This member joins the mower's two front casters to its chassis and guides the bumper. One per machine, 300 a year.

Datum: midway between the swivel axes, on the underside of the chassis rails; x forward. The casters turn in upright sleeves, 57.15 mm across, at y ±335. The rails take two M8 bolts a side, at x −83, y ±303 and x −51, y ±316.

The bumper's sheet slides on the member's top face along two M8 shoulder screws at x 64, y ±132. Pushed home, the bumper's front wall comes back to x 80. Two lugs that seat its springs hang below at x 5 to 10, from y 116 to 197 on each side.

Over a bump a caster pushes up with 830 N, 77 mm from its swivel axis and in any direction from it. Outdoors, wet.

Everything here meets one level plane, the rails' underside, so a single flat plate does the job: 9.5 mm S235, laser-cut, with no bends to hold true.

The worst case is reversing, when the caster swings ahead of its axis and pushes 128 mm in front of the nearer bolt. That is 106 N m. Even if only 100 mm of the plate's width works there, less the 9 mm bolt hole, it sees 106 N m / 1377 mm³ = 77 MPa.

Each end is cut as a half-round saddle that locates a sleeve for welding. The ends sweep back to the rail bolts, while the middle stays narrow to save weight.

Two tabs reach forward to x 78 for the bumper's screws, 2 mm short of the bumper's wall when it is pushed home. The plate's thickness gives their M8 threads more than one diameter, so no nuts are needed below.

The part in CadQuery (millimetres):

```python
"""Front beam. The origin here lies 980 behind the datum and 9.53 below it, level with the plate's underside."""

import math

import cadquery as cq

T95 = 9.53
CLEAR = {3: 3.4, 4: 4.5, 5: 5.5, 6: 6.6, 8: 9, 10: 11, 12: 13}
SIDES = (-1, 1)  # right, left
RAIL_Y = 248
KINK_X = 760
FLARE = 22
BEAM_BOLTS = (148, 182)
CASTERS = [(x, s * y) for x, y in ((980, 335), (-1018, 395)) for s in SIDES]
SLEEVE_D = 57.15
BEAM_FRONT = 1022
BUMPER_SCREW = (1044, 132)


def both_sides(half):
    """A whole outline from its +y half."""
    return [*half, *[(x, -y, *radius) for x, y, *radius in reversed(half) if y]]


def on_rail(d, s):
    """The point d along the flared nose rail on side s."""
    a = math.radians(FLARE)
    return (KINK_X + d * math.cos(a), s * (RAIL_Y + d * math.sin(a)))


x, y = BUMPER_SCREW
half = [
    (BEAM_FRONT, y - 38),
    (x + 14, y - 26, 8),
    (x + 14, y + 26, 8),
    (BEAM_FRONT, y + 38),
    (BEAM_FRONT, 300, 30),
    (1014, CASTERS[1][1], 2),
    (925, CASTERS[1][1], 30),
    (876, 316, 15),
    (884, 250, 30),
    (965, 75, 30),
]
corners = both_sides(half)

part = cq.Workplane("XY").polyline([corner[:2] for corner in corners]).close().extrude(T95)
for a, b, *radius in corners:
    if radius:
        corner = cq.selectors.NearestToPointSelector((a, b, T95 / 2))
        part = part.edges("|Z").edges(corner).fillet(radius[0])

result = (
    part.faces(">Z")
    .workplane(origin=(0, 0, 0))
    .pushPoints(CASTERS[:2])
    .hole(SLEEVE_D)  # saddles for the sleeves
    .pushPoints([on_rail(d, s) for s in SIDES for d in BEAM_BOLTS])
    .hole(CLEAR[8])
    .pushPoints([(x, s * y) for s in SIDES])
    .hole(8)
)
```
